Fixed magnetic end of an oil-filled solenoid on a hydraulic valve. Distances run outward from the valve body's end face.

- Closes an M20 x 1 hole over a 21 x 2 mm O-ring, in a recess 25.2 mm wide and 1.5 mm deep, against 150 bar
- Joined oil-tight to a stainless sleeve, 15.9 mm outside and 13.2 mm inside, from 12 to 22 mm
- Pulls an armature of 121 mm² section. Its nose, 9.8 mm at the tip, widens by 5° a side over 3.4 mm. The tip starts at 16.4 mm and travels 3.1 mm, with a 0.3 mm brass washer in front
- Flux arrives through a steel case with a recess of 35 mm, 2.7 mm deep
- A 3.5 mm push pin and oil pass through the middle
- Seats a 9.5 mm spring at 2 mm; the spring's 13 mm washer moves up to 4.5 mm below the face
- Tightened with sleeve and tube attached
- 3,000 a year

One piece has to carry flux, hold pressure and take a weld. Mild steel S235 does all three, and nearly every surface is round, so it is turned from bar.

The flange is 2.5 mm thick. Where it meets the 15.9 mm core it offers π × 15.9 × 2.5 = 125 mm² to the flux, just over the armature's 121 mm². At 34.8 mm across it nearly fills the case's recess.

Oil pushes outward with 15 N/mm² × 499 mm² = 7.5 kN. The thread takes this, and the relief behind it, 193 mm² in section, sees at most 39 MPa from it.

The working end is a cup 3.4 mm deep. Its tapered rim is level with the armature's tip at the start, which gives pull over the long gap; the flat floor holds the armature at the end.

A 10 mm pocket seats the spring, and its 14.5 mm mouth admits the moving washer. The 4 mm centre hole lets oil pass the pin. Two 3 mm holes, outside the O-ring, take a pin spanner that reaches round the tube.

CAD program (CadQuery, mm):

```python
"""Pole."""

from math import radians, tan
import cadquery as cq

TUBE_THREAD = 20
TUBE_PITCH = 1
POLE_D, POLE_T, POLE_PLAY, SPIGOT_L, POLE_FACE, THREAD_RELIEF = 35, 2.5, 0.2, 6.5, 13, (18.6, 1.5)
SPANNER_AT, SPANNER_HOLE = 15, 3  # for a pin spanner
CONE_R = 5
CONE_H = 3.4
CONE_SLOPE = tan(radians(5))
SPIGOT_BORE, SEAT_D, SEAT_AT, POLE_HOLE = (14.5, 2.5), 10, 2, 4
TUBE_D = 16
TUBE_BORE = 13
SLEEVE_FROM = 12
WELD_PLAY = 0.2
SLEEVE_BORE = TUBE_BORE + WELD_PLAY
SLIP = 0.05

part = (
    cq.Workplane("XY", origin=(0, 0, -SPIGOT_L))
    .circle(TUBE_THREAD / 2)
    .extrude(SPIGOT_L - THREAD_RELIEF[1])
    .faces("<Z")
    .edges()
    .chamfer(0.7 * TUBE_PITCH)
    .faces(">Z")
    .workplane()
    .circle(THREAD_RELIEF[0] / 2)
    .extrude(THREAD_RELIEF[1])
    .faces(">Z")
    .workplane()
    .circle((POLE_D - POLE_PLAY) / 2)
    .extrude(POLE_T)
    .faces(">Z")
    .workplane()
    .pushPoints([(SPANNER_AT, 0), (-SPANNER_AT, 0)])
    .hole(SPANNER_HOLE)
    .faces(">Z")
    .workplane()
    .circle((TUBE_D - 2 * SLIP) / 2)
    .extrude(SLEEVE_FROM - POLE_T)
    .faces(">Z")
    .workplane()
    .circle((SLEEVE_BORE - SLIP) / 2)
    .extrude(POLE_FACE + CONE_H - SLEEVE_FROM)
)

# the tapered rim starts the armature, the flat floor holds it
cone = cq.Solid.makeCone(CONE_R, CONE_R + CONE_H * CONE_SLOPE, CONE_H, pnt=cq.Vector(0, 0, POLE_FACE))

result = (
    part.cut(cq.Workplane(obj=cone))
    .faces("<Z")
    .workplane(origin=(0, 0, 0))
    .hole(SPIGOT_BORE[0], SPIGOT_BORE[1])
    .faces("<Z")
    .workplane(origin=(0, 0, 0))
    .hole(SEAT_D, SPIGOT_L + SEAT_AT)
    .faces("<Z")
    .workplane(origin=(0, 0, 0))
    .hole(POLE_HOLE)
)
```
